Subject: fixing a landing leg under a spraying quadcopter's body, front left and rear right.

The leg is a 20 mm tube that leans outward 19° from vertical. Datum: where its axis meets a level plane 2.7 mm below the body's lower metal plate. x points outward, y toward the nearer end of the machine. Between that plane and the plate lies a 2.5 mm plastic floor with 11.6 mm holes; it must not be squeezed. Four vertical M4 bolts come down through the plate and reach 10 mm below it, at (-14.3, -3.5), (-38.3, -27.6), (-51.0, 33.2) and (-75.1, 9.2). The tube's top belongs 10 mm down the leg from the datum, with an M4 cross bolt, along y, 30 mm down.

In a hard landing the foot, 163 mm outboard and 472 mm below, is pushed up with 380 N. Mud and spray reach it. We need 2,400 a year.

The foot's push makes 380 N × 163 mm = 62 N m at the body, all of it wanting to tear the inner bolts out. Ribs, bosses and a slanted sleeve in one piece point to a die-casting, in A380, painted.

The sleeve holds the tube over 34 mm in a 20.1 mm bore. A 3.5 mm flange spreads to the four bolts. Three ribs, 5 mm wide at the bosses and drafted to about 3 mm at their lowest edge, run from the sleeve to the farther bosses, deepest at the sleeve where the moment is greatest. The fourth boss is right beside the sleeve and needs none. The farthest bolt then sees roughly 1 kN.

Each boss has a stand 2.7 mm high that passes through the floor and bears on the metal plate, so the plastic is never clamped. The bosses are tapped M4.

The die opens along the leg. Stands and bosses are therefore tapered by more than the 19° lean, which removes the need for slides there. The bore and the bolt holes are finished afterwards.

The model, in CadQuery:

```python
"""Leg socket B. The origin is the datum, but z runs up the leg, so the body's plate and its bolts lean 19° here.
The front right leg's socket is built first; this one is its mirror image."""

import math
import cadquery as cq

ARM_Z = 516                      # arm axes above the ground
ARM_ANGLES = (225, 315, 45, 135)  # front left, front right, rear right, rear left
ROOT_R = 78
SHELL_WALL = 2.5
CLAMP_HALF = 25
CLAMP_BOLTS = [(8, 26), (8, -26), (42, 26), (42, -26)]  # from the inner end of the arm's tube, along and across the arm
PLATE = 2
DECK_Z = CLAMP_HALF + PLATE
LEG_X = 117.5
LEG_Y = 70
LEG_RAKE = 19
LEG_D = 20
STAND = SHELL_WALL + 0.2
STAND_D = 9
LEG_TOP_Z = ARM_Z - DECK_Z - STAND
LEG_START = 10
SOCKET_LENGTH = 44
SOCKET_BOLT = 30
FLANGE, FLANGE_BOSS, SOCKET_RIB, RIB_DEPTH = 3.5, 10, 5, 37  # of the leg socket
PITCH = 0.7  # M4


def tan(degrees):
    return math.tan(math.radians(degrees))


def outline(corners, place):
    """A wire through corners (u, v, radius)."""
    points = [cq.Vector(u, v, 0) for u, v, _ in corners]
    face = cq.Face.makeFromWires(cq.Wire.makePolygon(points, close=True))
    for u, v, radius in corners:
        corner = min(face.Vertices(), key=lambda p: math.dist(p.toTuple(), (u, v, 0)))
        face = face.fillet2D(radius, [corner])
    return face.outerWire().moved(place)


def pad(half_u, half_v, radius, z):
    corners = [(-half_u, -half_v, radius), (half_u, -half_v, radius), (half_u, half_v, radius), (-half_u, half_v, radius)]
    return outline(corners, cq.Location((0, 0, z)))


def set_in(edge, inset):
    """The corners (u, v, radius) of an anticlockwise outline, with every side moved in."""
    corners = []
    for before, (x, y, radius), after in zip(edge[-1:] + edge, edge, edge[1:] + edge):
        u = cq.Vector(x - before[0], y - before[1], 0).normalized()
        v = cq.Vector(after[0] - x, after[1] - y, 0).normalized()
        scale = inset / (1 + u.dot(v))
        corners.append((x - (u.y + v.y) * scale, y + (u.x + v.x) * scale, radius))
    return corners


LEG_FRAME = cq.Location((LEG_X, -LEG_Y, LEG_TOP_Z), (0, 1, 0), -LEG_RAKE)  # the front right leg: z up along it, x outward
SOCKET_FRAME = (  # the arm's clamp, seen from that leg
    LEG_FRAME.inverse
    * cq.Location((0, 0, LEG_TOP_Z))
    * cq.Location((0, 0, 0), (0, 0, 1), ARM_ANGLES[1])
    * cq.Location((ROOT_R, 0, 0))
)
SOCKET_PAD = 14
SOCKET_FLANGE = [(-1, -29, 2), (5, -35, 2), (50, -35, 8), (65, 29, 2), (51, 44, 2), (-1, 34, 8)]  # it runs into the socket; the flat corner takes the gate


def socket_rib(bolt):
    """From the socket to a bolt's boss, deepest where the landing's moment is greatest."""
    x, y, z = (SOCKET_FRAME * cq.Location((*bolt, 1 - FLANGE_BOSS))).toTuple()[0]
    reach = math.hypot(x, y)
    below = (
        cq.Workplane("XZ")
        .polyline([(LEG_D / 2, -RIB_DEPTH), (reach - 5, z), (reach, z), (reach, -SOCKET_LENGTH), (LEG_D / 2, -SOCKET_LENGTH)])
        .close()
        .extrude(SOCKET_RIB, both=True)
    )
    return (
        cq.Workplane("XY", origin=(reach / 2, 0, z + FLANGE_BOSS))
        .rect(reach, SOCKET_RIB)
        .extrude(-RIB_DEPTH - z - FLANGE_BOSS, taper=1)
        .cut(below)
        .rotate((0, 0, 0), (0, 0, 1), math.degrees(math.atan2(y, x)))
    )


def leg_socket_casting():
    """It leaves the die along the leg, so what stands square to the flange tapers by more than the rake."""
    seat, slope = cq.Plane(SOCKET_FRAME), 2 * tan(LEG_RAKE + 2)
    under = cq.Location((0, 0, -FLANGE / seat.zDir.z)) * SOCKET_FRAME

    socket = cq.Workplane(obj=cq.Solid.makeCone(13.3, 14.2, SOCKET_LENGTH + 6, cq.Vector(0, 0, -SOCKET_LENGTH)))
    socket = socket.union(cq.Solid.makeLoft(
        [pad(5, SOCKET_PAD + 0.45, 1, 3), pad(4.3, SOCKET_PAD - 0.15, 1, -SOCKET_BOLT - 6)], True))
    for bolt in CLAMP_BOLTS:
        if bolt != max(CLAMP_BOLTS):
            socket = socket.union(socket_rib(bolt))
    socket = socket.cut(cq.Workplane(seat).rect(400, 400).extrude(100))

    socket = socket.union(cq.Solid.makeLoft(
        [outline(SOCKET_FLANGE, SOCKET_FRAME), outline(set_in(SOCKET_FLANGE, 0.05), under)], True))
    stand = cq.Solid.makeCone((STAND_D + slope * STAND) / 2, STAND_D / 2, STAND)
    boss_height = FLANGE_BOSS - FLANGE
    boss = cq.Solid.makeCone(
        (STAND_D + slope * boss_height) / 2, STAND_D / 2, boss_height, cq.Vector(0, 0, -FLANGE), cq.Vector(0, 0, -1))
    for x, y in CLAMP_BOLTS:
        at = SOCKET_FRAME * cq.Location((x, y, 0))
        socket = socket.union(stand.moved(at)).union(boss.moved(at))

    return socket.cut(cq.Solid.makeCone(7, 6.5, LEG_START + 6.5, cq.Vector(0, 0, -LEG_START - 0.5)))


def make_leg_socket_a():
    socket = leg_socket_casting()
    socket = socket.cut(cq.Solid.makeCylinder((LEG_D + 0.1) / 2, SOCKET_LENGTH - LEG_START, cq.Vector(0, 0, -SOCKET_LENGTH)))

    # tapped M4 from the stands, with the tap drill's lead and point
    r, end = 2 - PITCH / 2, -FLANGE_BOSS - 1.5
    lead = end - 3 * PITCH
    tapped = (
        cq.Workplane("XZ")
        .polyline([(0, STAND), (2, STAND), (2, end), (r, end), (r, lead), (0, lead - r / tan(59))])
        .close()
        .revolve(360, (0, 0, 0), (0, 1, 0))
        .val()
    )
    for x, y in CLAMP_BOLTS:
        socket = socket.cut(cq.Workplane(obj=tapped.moved(SOCKET_FRAME * cq.Location((x, y, 0)))))

    return socket.cut(cq.Solid.makeCylinder(
        4.2 / 2, 2 * SOCKET_PAD + 1, cq.Vector(0, -SOCKET_PAD, -SOCKET_BOLT), cq.Vector(0, 1, 0)))


result = make_leg_socket_a().mirror("XZ")
```
